Four of these hang a drone's spray tank, with the batteries on it, from its landing legs, 600 a year in all. Heights count from the ground and radii from the drone's middle: the leg is an 18 mm tube leaning 23° outward, whose axis passes radius 203.4 mm at height 322.2 mm and which has a 3.2 mm cross hole there, while the tank offers two upright M4 threads at radius 166 mm, 14 mm to either side of the leg's plane, with their flanges' tops at height 315.5 mm. The moulded tank scatters and swells in the sun, so those threads may stand 2.4 mm further in or out, and a hard landing pulls on each part with 123 N; everything gets wet with crop chemicals.

A sloping tube has to carry a level tab 37 mm away. That shape is cast in A356 by the lost-wax process and heat treated, then painted against the chemicals.

A collar 18 mm long and 24 mm across, bored 18.2 mm, is slit on its outer side and drawn shut by an M3 screw. Two more M3 screws enter the leg's cross hole from either side, so the collar can't slide down if the grip loosens.

The tab is 4 mm thick and ends in a bar 40 × 15 mm. Its screws lie beside the leg, where a driver can reach them. Their slots are 9.5 × 5.5 mm and run in and out, parallel to the leg's plane, which gives an M4 screw 2.75 mm each way, enough for the 2.4 mm.

The tab is weakest where it necks to 14 × 4 mm, 9 mm from the screws, or 11.4 mm when the threads stand 2.4 mm further in: 123 N × 11.4 mm / 37 mm³ = 38 MPa. Behind that it deepens toward the collar.

The part in CadQuery (millimetres):

```python
"""Tank collar. The origin lies on the leg's axis, at radius 138.6 and height 475; z runs up the sloping leg, and x outward, square to it."""

import math
import cadquery as cq

CORNER_R = 240  # radius of the corners of the drone's frame, which is two crossed triangles
SIDE_R = CORNER_R / 2
CROSS_R = SIDE_R / math.cos(math.radians(30))  # radius of the origin, where the triangles' sides cross above the leg
M3_CLEAR = 3.4
CAST_BLEND = 0.6
LEAD_IN = 0.5  # chamfer at the mouth of a bore
LEG_LEAN = 23
LEG_KNEE_Z = 475  # height of the origin, on the leg's axis
LEG_SEAT = 18.2
COLLAR_AT, COLLAR_D, COLLAR_L, COLLAR_PINCH, COLLAR_LUG, COLLAR_SLIT, COLLAR_BOSS = -166, 24, 18, 14, 12, 2, 26
TAB_T, TAB_W, TAB_BAR, TANK_SCREW_R, TANK_SCREW_ASIDE = 4, 14, (40, 15), 166, 14  # two screws, each so far beside the leg that a driver passes it
TAB_SLOT = (9.5, 5.5)
TANK_LEDGE = 314
INSERT_HEAD = (9, 1.5)
Y = cq.Vector(0, 1, 0)

PLUMB = cq.Vector(math.sin(math.radians(LEG_LEAN)), 0, math.cos(math.radians(LEG_LEAN)))  # upward, as a leg sees it
LEVEL = Y.cross(PLUMB)


def on_leg(r, z):
    """A point at a radius and height of the whole craft, as a leg sees it."""
    return LEVEL * (r - CROSS_R) + PLUMB * (z - LEG_KNEE_Z)


TAB_Z = TANK_LEDGE + INSERT_HEAD[1]
TAB_PLANE = cq.Plane(origin=on_leg(TANK_SCREW_R, TAB_Z), xDir=Y, normal=PLUMB)


def collar_casting():
    """A collar with a level tab, from which the tank hangs."""
    collar = cq.Workplane("XY", origin=(0, 0, COLLAR_AT - COLLAR_L / 2)).circle(COLLAR_D / 2).extrude(COLLAR_L)
    tip, root = TANK_SCREW_R, 203
    side_view = [
        on_leg(tip, TAB_Z),
        on_leg(root, TAB_Z),
        on_leg(root - 4, TAB_Z + 13),
        on_leg(root - 14, TAB_Z + 10),
        on_leg(TANK_SCREW_R + TAB_BAR[1] / 2 + 1.5, TAB_Z + TAB_T),
        on_leg(tip, TAB_Z + TAB_T),
    ]
    web = (
        cq.Workplane("XZ", origin=(0, TAB_W / 2, 0))
        .polyline([(p.x, p.z) for p in side_view])
        .close()
        .extrude(TAB_W)
    )
    bar = (
        cq.Workplane(TAB_PLANE)
        .placeSketch(cq.Sketch().rect(*TAB_BAR).vertices().fillet(5))
        .extrude(TAB_T)
    )
    lug = (
        cq.Workplane("XY", origin=(COLLAR_PINCH - 2, 0, COLLAR_AT))
        .box(COLLAR_LUG, COLLAR_LUG, COLLAR_LUG)
        .edges("|Y")
        .fillet(3)
    )
    boss = cq.Workplane("XZ", origin=(0, COLLAR_BOSS / 2, COLLAR_AT)).circle(7 / 2).extrude(COLLAR_BOSS)
    collar = collar.union(web).union(bar).union(lug).union(boss)

    # hollow corners around the collar, below the top of the web
    r, h = COLLAR_D / 2, COLLAR_LUG / 2 + 0.5
    return collar.edges(
        cq.selectors.BoxSelector((-r, -r, COLLAR_AT - h), (r, r, COLLAR_AT + h))
    ).fillet(CAST_BLEND)


# bore for the leg, with its lead-in
collar = collar_casting().cut(
    cq.Workplane("XY", origin=(0, 0, COLLAR_AT - COLLAR_L / 2)).circle(LEG_SEAT / 2).extrude(COLLAR_L)
)
collar = collar.faces("<Z").edges(cq.selectors.RadiusNthSelector(0)).chamfer(LEAD_IN)

# slit
collar = collar.cut(
    cq.Workplane("XY", origin=(0, 0, COLLAR_AT)).box(20, COLLAR_SLIT, 40, centered=(False, True, True))
)

# screw holes
collar = collar.cut(cq.Workplane("XZ", origin=(0, 15, COLLAR_AT)).circle(3 / 2).extrude(30))  # M3
collar = collar.cut(cq.Workplane("XZ", origin=(COLLAR_PINCH, 0, COLLAR_AT)).circle(3 / 2).extrude(-7))  # M3
collar = collar.cut(cq.Workplane("XZ", origin=(COLLAR_PINCH, 0, COLLAR_AT)).circle(M3_CLEAR / 2).extrude(7))
collar = collar.cut(
    cq.Workplane(TAB_PLANE)
    .pushPoints([(TANK_SCREW_ASIDE, 0), (-TANK_SCREW_ASIDE, 0)])
    .slot2D(*TAB_SLOT, 90)
    .extrude(TAB_T)
)

result = collar
```
